Each end of an insulating channel round a live copper bar has to be closed. Fitters shorten these bars on site, so the closure must come out by hand and go in again.

Channel end, in mm, with y from its outer front face and heights from mid-thickness:
- Outline 13 deep, 3.9 thick.
- Lip's inner face at y = 1.0, with a 1.0 radius in the corner below; back wall at y = 11.9.
- Springy floor and roof, 1.7 apart at the back, closing to 1.2 at y = 5.5 and forward. The roof ends at y = 3.2.

Requirements:
- Stop the copper, whose end lies 4.25 inside, with 0.1 to 0.5 of play.
- Stand out 1.6 at most; another capped bar may butt against either end. On 17.8 modules the channels then lie 2.7 apart, and the bars' screw slots give 0.5 more.
- Stay in when shaken, without cement.
- Insulate at 400 V and 80 °C; self-extinguishing.
- Either end of the bar, 200,000 a year in all.

A dry plug suits a closure that must be reused: the channel's own jaws can grip it. The tongue is 1.7 mm thick, as wide as the gap at the back, and spreads the 1.2 mm mouth by 0.5 mm. At 4 mm long it stops 0.25 mm short of the copper.

It is 10.6 mm wide in a space of 10.9 mm. Its edges thin to 1 mm over 2 mm, which clears the radius inside the lip once the jaws are spread. Draft and a 0.3 mm chamfer bring the tip to about 1.03 mm, thin enough to enter the mouth.

The plate spans the 13 × 3.9 mm outline, is 1.5 mm thick and acts as the stop. Everything is symmetric about mid-thickness, so the same cap turned over closes the other end.

I mould it in flame-retardant PVC, parted at the seating face, with 1° of draft on the plate and 0.5° on the tongue. No slides are needed. Grip after warm ageing is to be tested.

The model, in CadQuery:

```python
"""End cap. Origin: front of the seating face, at half height. Turned over, it fits the other end."""

import cadquery as cq

STRIP_T = 1.5  # thickness of the copper
CHANNEL_D = 13
WALL = 1
ROOT_T = 1.1  # wall of the back and of the jaws' roots
PLAY = 0.2  # of the copper at the stiff back
GAP = STRIP_T + PLAY
CHANNEL_H = GAP + 2 * ROOT_T
BACK_Y = CHANNEL_D - ROOT_T
EDGE_R = 0.3
CAP_T = 1.5
CAP_FRONT_R = 1.5
CAP_BACK_R = 0.8
DRAFT = 1
TONGUE_L = 4
TONGUE_PLAY = 0.3  # between lip and back
TONGUE_W = BACK_Y - WALL - TONGUE_PLAY
TONGUE_T = GAP  # fills the back, so the jaws press on it over their whole depth
TONGUE_DRAFT = 0.5
TONGUE_R = 0.4
NOSE = 2  # each edge of the tongue thins to one wall over this
LEAD_IN = 0.3

plate = (
    cq.Sketch()
    .rect(CHANNEL_D, CHANNEL_H)
    .vertices("<X")
    .fillet(CAP_FRONT_R)
    .reset()
    .vertices(">X")
    .fillet(CAP_BACK_R)
    .reset()
)
cap = (
    cq.Workplane("YZ", origin=(0, CHANNEL_D / 2, 0))
    .placeSketch(plate)
    .extrude(CAP_T, taper=DRAFT)
    .faces(">X")
    .edges()
    .fillet(EDGE_R)
)

# Floor and roof grip the tongue, lip and back locate it; it keeps the copper's end recessed
quarter = [(TONGUE_W / 2, WALL / 2), (TONGUE_W / 2 - NOSE, TONGUE_T / 2)]
top = quarter + [(-y, z) for y, z in reversed(quarter)]
outline = top + [(-y, -z) for y, z in top]
tongue = cq.Sketch().polygon(outline + outline[:1]).vertices().fillet(TONGUE_R).reset()
cap = cap.union(
    cq.Workplane("YZ", origin=(0, (WALL + BACK_Y) / 2, 0))
    .placeSketch(tongue)
    .extrude(-TONGUE_L, taper=TONGUE_DRAFT)
)
cap = cap.faces("<X").edges().chamfer(LEAD_IN)

result = cap
```
